The middle part of a small indoor servo's body carries the motor and the gears' lower ends; 100,000 are needed a year. With x from the output axis and z from the body's bottom face, it meets a bottom cover at z 11 (outline 40 × 20 mm about x 10), where it also shuts, at z 10, the 6 mm wide notch for the lead's grommet in the end wall at x −10, and a top cover at z 28, with four 2 mm screws passing at x −7.5 and 27.5, y ±7.5. It holds a 5 × 9 × 3 bearing below z 24.5 and a 4 × 1.8 mm bush at x 11, top at z 25.3 (120 N each), a second such bush at x 20, top at z 30, inside a gear with a 7.8 mm hollow, the 16 mm motor under z 23 at x 20, with a 5 mm boss, a 1.3 mm locating hole in its face at x 26, screws at y ±5.5 and a pinion reaching z 27 that drives a 15.7 mm wheel on x 11, a potentiometer at z 15 with a 4 mm pilot reaching z 19.9 and screws at y ±6.5, and a board at z 4.6 with its screw at x 7.2, y −5.4.

Everything hangs from one deck, 1.5 mm thick with its top at z 24.5. That puts it 3.5 mm below the upper seam, so the walls form a tray in which the first gears stand while the rest are fitted.

The bush at x 20 has to sit above the motor's pinion. The deck therefore rises there into a hollow tower, 7.2 mm across at the top, which leaves 0.3 mm inside the turning gear. A window on the output side lets the wheel reach the pinion.

Glass-filled nylon, injection moulded, makes all this in one piece. The main walls have 0.6° of draft. The core forms the tower's room and window through the deck, so no side core is needed.

The bearing's seat is 8.96 mm, a light press, in a housing under the deck whose floor also centres the potentiometer. The motor's well is 16.1 mm at the deck. The bushes are moulded in. A spigot below and short lips above locate the covers.

The part in CadQuery (millimetres):

```python
"""Middle case."""

import math

import cadquery as cq

CASE_L, CASE_W = 40, 20
CASE_X = 10  # middle of the case
CORNER_R = 1.5
LOWER_SEAM, UPPER_SEAM = 11, 28
MIDDLE_Z = (LOWER_SEAM + UPPER_SEAM) / 2
DRAFT = 0.6  # degrees; the case is widest at the lower seam
SEAM_EDGE = 0.15  # the fine groove along each seam
SCREW_X, SCREW_Y = (-7.5, 27.5), 7.5
SCREWS = [(x, side * SCREW_Y) for x in SCREW_X for side in (-1, 1)]
SCREW_HOLE_D = 2.2
MOUNT_BOSS_D = 3.6
WALL, TOP_WALL, FLOOR, SKIN = 1.7, 1.2, 1.5, 0.8
POST_R = 2.2
LAP, LAP_H, LIP_H, LAP_PLAY = 0.8, 1, 0.6, 0.05  # the seams' laps
LEAD_IN, INSIDE_R = 0.3, 0.4
DECK_Z = 24.5  # the deck is sunk below the upper seam, as a tray for the first two gears
DECK_UNDER = DECK_Z - FLOOR
CENTRE_X, CENTRES = 11, 9  # from the output to the centre pin, and on to the motor and the second gear
MOTOR_X = CENTRE_X + CENTRES
EDGE = 0.1
BORE_EDGE = 0.15
FIRST_Z = 25.3
SECOND_PINION_Z = 30
BUSH_D = 4
BUSH_L = 1.8
BUSH_BOSS_D = 6
BUSH_PROUD = 0.3
CASE_BUSHES = [(CENTRE_X, 0, FIRST_Z - BUSH_L), (MOTOR_X, 0, SECOND_PINION_Z - BUSH_L)]
TOWER_R, TOWER_TOP, TOWER_ROOM_TOP, TOWER_WINDOW = 3.6, SECOND_PINION_Z - BUSH_PROUD, 27.4, 0.7
LOWER_BEARING = (5, 9, 3)
RING_LAND = 0.7
SEAT_PRESS = 0.04
HOUSING_D, HOUSING_Z = 11.4, 19  # under the deck, for the lower bearing
MOTOR_D = 16
MOTOR_L = 18
MOTOR_Z = DECK_UNDER
MOTOR_BOSS_D = 5
MOTOR_PLAY = 0.05
PARTITION = 1.2
MOTOR_SCREW_YS = (-5.5, 5.5)
MOTOR_SCREW_HOLE_D = 1.8
PEG_X, PEG_D, PEG_H = 6, 1.2, 0.9  # from the motor's axis: a peg of the deck enters a hole in its face, so it fits one way only
MOTOR_GAP = 0.4
POT_BASE_Z = 15
POT_PILOT_D = 4
POT_SCREWS = [(0, -6.5), (0, 6.5)]
SMALL_SCREW_L = 5
SMALL_PILOT_D = 1.4
BOARD_TOP = MOTOR_Z - MOTOR_L - MOTOR_GAP
BOARD_SCREW, BOARD_POST_D, POST_CORE_D, POST_CORE_L = (7.2, -5.4), 3.4, 2, 6  # the board is screwed to a post of the middle case
END_WALL_X = CASE_X - CASE_L / 2
WAIST = (6, 3)


def drafted(radius, depth):
    """A hole's radius at its mouth."""
    return radius + depth * math.tan(math.radians(DRAFT))


def cone(bottom_r, top_r, height, *places):
    """Upright cones, each with the middle of its bottom at a place."""
    solid = cq.Solid.makeCone(bottom_r, top_r, height)
    return cq.Workplane().pushPoints(places).eachpoint(lambda loc: solid.moved(loc))


def outline(z, inset=0):
    """The case's outline at height z, or a line that far inside it."""
    lean = abs(z - LOWER_SEAM) * math.tan(math.radians(DRAFT))
    sketch = (
        cq.Sketch()
        .rect(CASE_L - 2 * (lean + inset), CASE_W - 2 * (lean + inset))
        .vertices()
        .fillet(max(CORNER_R - lean - inset, 0.3))
    )
    return cq.Workplane(origin=(CASE_X, 0, z)).placeSketch(sketch)


def corners(z, radius):
    """The case's four corners, each rounded to that radius about its screw."""
    side = 12
    outward = side - 2 * radius
    sketch = (
        cq.Sketch()
        .rarray(SCREW_X[1] - SCREW_X[0] + outward, 2 * SCREW_Y + outward, 2, 2)
        .rect(side, side)
        .reset()
        .vertices()
        .fillet(radius)
    )
    return cq.Workplane(origin=(CASE_X, 0, z)).placeSketch(sketch)


def wall_bosses(z, places):
    """Screw bosses, each run into the nearest wall."""
    return (
        cq.Workplane(origin=(0, 0, z))
        .pushPoints([(x, y + math.copysign(1, y)) for x, y in places])
        .slot2D(MOUNT_BOSS_D + 2, MOUNT_BOSS_D, 90)
    )


def bush_blank():
    return cq.Workplane().circle(BUSH_D / 2).extrude(BUSH_L).edges("%CIRCLE").chamfer(EDGE)


def board_post():
    height = DECK_UNDER - BOARD_TOP
    return cone(BOARD_POST_D / 2, drafted(BOARD_POST_D / 2, height), height, (*BOARD_SCREW, BOARD_TOP))


def gear_tray():
    """The room above the deck, between the walls and the screws' posts."""
    return (
        outline(UPPER_SEAM, FLOOR)
        .extrude(DECK_Z - UPPER_SEAM, taper=DRAFT)
        .cut(corners(DECK_Z, POST_R).extrude(UPPER_SEAM - DECK_Z, taper=DRAFT))
        .edges("not >Z")
        .fillet(INSIDE_R)
    )


def middle_case_room():
    """The potentiometer's room and the motor's well under the deck, and the motor pinion's room in the tower: all."""
    mouth = LOWER_SEAM - LAP_H
    depth = DECK_UNDER - mouth
    well_r = MOTOR_D / 2 + MOTOR_PLAY
    mouth_r = drafted(well_r, depth)
    pilot_r = MOTOR_BOSS_D / 2 + MOTOR_PLAY
    motor_side = (
        cq.Workplane(origin=(MOTOR_X - 6.5 + CASE_L / 2, 0, DECK_UNDER))
        .rect(CASE_L, CASE_L)
        .extrude(-depth, taper=DRAFT)
    )
    room = (
        outline(mouth, WALL)
        .extrude(depth, taper=DRAFT)
        .cut(corners(DECK_UNDER, POST_R + 0.1).extrude(-depth, taper=DRAFT))
        .cut(motor_side)
        .cut(cone(mouth_r + PARTITION, mouth_r + PARTITION + mouth_r - well_r, depth, (MOTOR_X, 0, mouth)))
        .edges("not <Z")
        .fillet(INSIDE_R)
        .union(cone(mouth_r, well_r, depth, (MOTOR_X, 0, mouth)))
    )

    # the lower bearing's housing, whose floor centres the potentiometer
    housing = (0, 0, HOUSING_Z)
    housing_h = DECK_UNDER - HOUSING_Z
    room = (
        room.cut(cone(HOUSING_D / 2, drafted(HOUSING_D / 2, housing_h), housing_h, housing))
        .union(cq.Workplane(origin=housing).circle(POT_PILOT_D / 2 + 0.05).extrude(TOP_WALL))
        .union(cone(POT_PILOT_D / 2 + LEAD_IN, POT_PILOT_D / 2, LEAD_IN, housing))
    )
    room = room.cut(wall_bosses(DECK_UNDER, POT_SCREWS).extrude(POT_BASE_Z - DECK_UNDER, taper=DRAFT))
    room = room.union(
        cone(
            SMALL_PILOT_D / 2 + 0.03,
            SMALL_PILOT_D / 2 - 0.05,
            DECK_UNDER - POT_BASE_Z,
            *[(x, y, POT_BASE_Z) for x, y in POT_SCREWS],
        )
    )

    # rib from the board's post to the wall
    rib = (
        cq.Workplane(origin=(BOARD_SCREW[0], BOARD_SCREW[1] - CASE_W / 2, DECK_UNDER))
        .rect(TOP_WALL, CASE_W)
        .extrude(-depth, taper=DRAFT)
    )
    room = room.cut(rib).cut(board_post())

    peg = cq.Workplane(origin=(MOTOR_X + PEG_X, 0, MOTOR_Z)).circle(PEG_D / 2).extrude(-(PEG_H - LEAD_IN))
    room = room.cut(peg).cut(cone(PEG_D / 2 - 0.2, PEG_D / 2, LEAD_IN, (MOTOR_X + PEG_X, 0, MOTOR_Z - PEG_H)))

    motor = (MOTOR_X, 0, MOTOR_Z)
    room = room.union(cone(pilot_r + LEAD_IN, pilot_r, LEAD_IN, motor))
    room = room.union(cone(pilot_r + 0.02, pilot_r - 0.03, TOWER_ROOM_TOP - MOTOR_Z, motor))

    # the tower's window toward the first wheel
    window_r = TOWER_R + LEAD_IN
    window_y = math.sqrt(window_r**2 - TOWER_WINDOW**2)
    window = (
        cq.Workplane(origin=motor)
        .moveTo(-TOWER_WINDOW, window_y)
        .threePointArc((-window_r, 0), (-TOWER_WINDOW, -window_y))
        .close()
        .extrude(TOWER_ROOM_TOP - MOTOR_Z, taper=3)
    )
    room = room.union(window)

    return room.union(
        cone(
            drafted(SCREW_HOLE_D / 2, MIDDLE_Z - mouth),
            SCREW_HOLE_D / 2,
            MIDDLE_Z - mouth,
            *[(x, y, mouth) for x, y in SCREWS],
        )
    )


def make_middle_case():
    mouth, tray = LOWER_SEAM - LAP_H, UPPER_SEAM - DECK_Z
    lip_t = SKIN + 0.1
    lip_y = drafted(CASE_W / 2 - TOP_WALL - LAP_PLAY, LOWER_SEAM - DECK_Z)
    seat_r = (LOWER_BEARING[1] - SEAT_PRESS) / 2

    case = (
        outline(LOWER_SEAM)
        .extrude(UPPER_SEAM - LOWER_SEAM, taper=DRAFT)
        .edges("<Z or >Z")
        .chamfer(SEAM_EDGE)
        .union(outline(LOWER_SEAM, LAP + LAP_PLAY).extrude(-LAP_H))  # spigot in the bottom cover
    )

    # tongue that shuts the grommet's notch
    tongue = cq.Workplane(origin=(END_WALL_X + SEAM_EDGE, 0, mouth)).box(
        WALL - SEAM_EDGE, WAIST[0] - 2 * LAP_PLAY, LAP_H, centered=(False, True, False)
    )
    case = case.union(tongue).cut(gear_tray())

    # ribs of the tray, which end as lips in the top cover
    ribs = (
        cq.Workplane(origin=(CASE_X, 0, DECK_Z))
        .rarray(CASE_L - CASE_W + 2 * lip_y - lip_t, 1, 2, 1)
        .rect(lip_t, 9)
        .rarray(23, 2 * lip_y - lip_t, 2, 2)
        .rect(5.5, lip_t)
        .extrude(tray + LIP_H, taper=DRAFT)
    )
    case = case.union(ribs).edges(">Z").chamfer(BORE_EDGE)

    # boss of the centre pin's bush
    case = case.union(
        cq.Workplane(origin=(CENTRE_X, 0, DECK_Z)).circle(BUSH_BOSS_D / 2).extrude(FIRST_Z - BUSH_PROUD - DECK_Z)
    )
    # tower over the motor pinion, which carries the second gear
    case = case.union(
        cone(drafted(TOWER_R, TOWER_TOP - DECK_Z), TOWER_R, TOWER_TOP - DECK_Z, (MOTOR_X, 0, DECK_Z))
    )
    # the board's post
    case = (
        case.union(board_post())
        .cut(cq.Workplane(origin=(*BOARD_SCREW, BOARD_TOP)).circle(SMALL_PILOT_D / 2).extrude(SMALL_SCREW_L))
        .cut(cone(POST_CORE_D / 2 - 0.15, POST_CORE_D / 2, POST_CORE_L, (*BOARD_SCREW, DECK_Z - POST_CORE_L)))
    )

    case = case.cut(middle_case_room())

    # the lower bearing's seat
    deck = cq.Workplane(origin=(0, 0, DECK_Z))
    case = (
        case.cut(deck.circle(seat_r).extrude(-LOWER_BEARING[2]))
        .cut(cone(seat_r, seat_r + LEAD_IN, LEAD_IN, (0, 0, DECK_Z - LEAD_IN)))
        .cut(
            cq.Workplane(origin=(0, 0, DECK_Z))
            .circle(seat_r - RING_LAND)
            .extrude(-(DECK_Z - HOUSING_Z - TOP_WALL))
        )
    )

    case = case.cut(
        cq.Workplane(origin=(0, 0, DECK_Z))
        .pushPoints([(MOTOR_X, y) for y in MOTOR_SCREW_YS])
        .circle(MOTOR_SCREW_HOLE_D / 2)
        .extrude(-FLOOR)
    )
    for place in CASE_BUSHES:
        case = case.cut(bush_blank().translate(place))
    return case.cut(
        cone(
            SCREW_HOLE_D / 2,
            drafted(SCREW_HOLE_D / 2, UPPER_SEAM - MIDDLE_Z),
            UPPER_SEAM - MIDDLE_Z,
            *[(x, y, MIDDLE_Z) for x, y in SCREWS],
        )
    )


result = make_middle_case()
```
